Aqueous buffers and 0.1 M hydrochloric acid at 37 °C flow at 15 ml/min through the sampling needle of a laboratory robot, which enters vials through 6 mm openings. With the needle raised, heights count from the sole of its guide foot: the tip must hide 3 mm inside the foot. A guide bush of 1.8 mm bore sits at 8 to 22 mm. The holder reaches from 178 to 208 mm, with a 1.7 mm bore above 188 mm and a wider one below, and a ferrule for 1.6 mm tube grips in its top. A union at 228 mm joins the needle end to end with a line of 1.6 x 1.0 mm. The drive moves it 115 mm down and can push with 79 N at its peak. The tip may touch a glass floor and must still deliver. We need 60 a year.

Ferrule, bush and union all fit 1.6 mm tube, and the line's bore is 1.0 mm. Capillary of the same size makes a joint without a step where old sample could stay. From the hidden tip to the union's middle it is 225 mm long, and holds 0.18 ml.

316 stainless is stiff, is sold as capillary and stands buffers well; its life in the acid has to be tested. It is cut to length, bevelled and passivated.

The tip is cut at 30 degrees to the axis, over 2.8 mm. Only its point can touch a glass floor, so the bore stays open.

The weak side is buckling. If the tip strikes a cap just after leaving the foot, about 155 mm stand free between holder and bush. With I = 0.27 mm⁴ and hinged ends the needle bows at about 20 N, a quarter of the drive's peak. The taught heights have to be right.

The model, in CadQuery:

```python
"""Needle. Its point is at z = 0, which is 3 above the foot's sole when raised; NEEDLE_Z counts from 1 above the sole."""

import math
import cadquery as cq

NEEDLE_D, NEEDLE_BORE, NEEDLE_Z = 1.6, 1.0, (2, 227)
BEVEL_STOCK = 1  # extra tube below the point, removed by the bevel


def capillary(length):
    return (
        cq.Workplane("XY")
        .circle(NEEDLE_D / 2)
        .circle(NEEDLE_BORE / 2)
        .extrude(length)
    )


NEEDLE_BEVEL = 60

tip = NEEDLE_D / 2 * math.tan(math.radians(NEEDLE_BEVEL))
bevel = (
    cq.Workplane("XZ")
    .polyline([(-NEEDLE_D, -tip), (NEEDLE_D, -tip), (NEEDLE_D, 3 * tip)])
    .close()
    .extrude(NEEDLE_D, both=True)
)

needle = (
    capillary(NEEDLE_Z[1] - NEEDLE_Z[0] + BEVEL_STOCK)
    .translate((0, 0, -BEVEL_STOCK))
    .cut(bevel)
)

result = needle
```
